This shaft hangs the wrist of a palletizing robot beside its forearm and lets four leads of 7 to 10 mm pass through its middle, with bending of about 2.5 kN·m between the two in the hardest swing. Measured from the forearm's middle plane, two 32013 bearings (65 mm bore) have their inner rings from 7 to 30 mm and from −40 to −17 mm, a shim lies between them, a spacer follows to −60, the wrist housing's 65 mm bore runs from −60 to −112, and an M65 × 2 nut 12 mm thick clamps everything from there. An 80 mm lip seal touches at 37 to 39 mm, caps close both ends, a plastic liner for the leads is pressed into the shaft from each end (45 mm across, with a 54 mm flange against the end face), the shaft must be held from the +50 mm end while the nut is tightened, and we build 1,000 a year.

Everything threads on from one side, so the shaft has a head at one end and the nut's thread at the other. The head's shoulder bears on the outer bearing at 30 mm, and the nut at −112 mm pulls bearings, spacer and housing together.

The head is also the seal's track: 80 mm across, with a cone 6 mm long at the shoulder so that it enters the lip gently.

A 45 mm bore takes the liners and leaves 10 mm of wall in the 65 mm journal. The section modulus is 20,800 mm³, so 2.5 kN·m gives 120 MPa, which 42CrMo4 stands even when it reverses.

It is turned and threaded from hollow bar, which saves most of the drilling, and the journal is then ground for the bearings. The head is plunge-ground for the seal, because turning marks would carry grease past the lip. Two 5 mm holes in the head's face take a pin spanner, because the head's outside is the seal's track and can't have flats.

CAD program (OpenSCAD, mm):

```openscad
// Wrist shaft. Hollow for the wrist's leads; a face spanner holds it while the nut is tightened.

$fn = 96;
eps = 0.01;

SLIP = 0.02;
SEAL_LEAD = [4.5, 6];  // DIN 3760: how much thinner the track's lead-in cone begins, and the cone's length
CABLE_EDGE = 4;
WRIST_D = 65;
WRIST_BEARING_W = 23;
WRIST_TRACK = 80;
WRIST_CUPS = [-17, 7];
WRIST_SHAFT_END = 50;
WRIST_SHAFT_HOLLOW = 45;
SPANNER_HOLES = [66, 2];  // bolt circle, count
SPANNER_HOLE = [5, 8];    // diameter, depth
WRIST_NUT_SEAT = -112;

WRIST_HEAD = WRIST_CUPS[1] + WRIST_BEARING_W;
WRIST_SHAFT = [
    [WRIST_TRACK, WRIST_SHAFT_END],
    [WRIST_TRACK, WRIST_HEAD + SEAL_LEAD[1]],
    [WRIST_TRACK - SEAL_LEAD[0], WRIST_HEAD],
    [WRIST_D - SLIP, WRIST_HEAD],
    [WRIST_D - SLIP, WRIST_NUT_SEAT - 13],
    [WRIST_D - 4, WRIST_NUT_SEAT - 15]
];
WRIST_SHAFT_BORE = cable_bore(WRIST_SHAFT_HOLLOW, WRIST_NUT_SEAT - 15, WRIST_SHAFT_END);

// A bore whose mouths are chamfered, so that the cables' liners enter easily.
function cable_bore(d, z0, z1, edge = CABLE_EDGE) =
    [[d + 2 * edge, z0], [d, z0 + edge], [d, z1 - edge], [d + 2 * edge, z1]];

// A turned piece from its [diameter, z] corners.
module revolved(profile) {
    rotate_extrude()
        polygon([for (p = profile) [p[0] / 2, p[1]]]);
}

module bolt_circle(d, count, z = 0, start = 0) {
    for (k = [0 : count - 1])
        rotate([0, 0, start + 360 * k / count])
            translate([d / 2, 0, z])
                children();
}

difference() {
    revolved(concat(WRIST_SHAFT, WRIST_SHAFT_BORE));

    bolt_circle(SPANNER_HOLES[0], SPANNER_HOLES[1], WRIST_SHAFT_END)
        translate([0, 0, -SPANNER_HOLE[1]])
            cylinder(d = SPANNER_HOLE[0], h = SPANNER_HOLE[1] + eps);
}
```
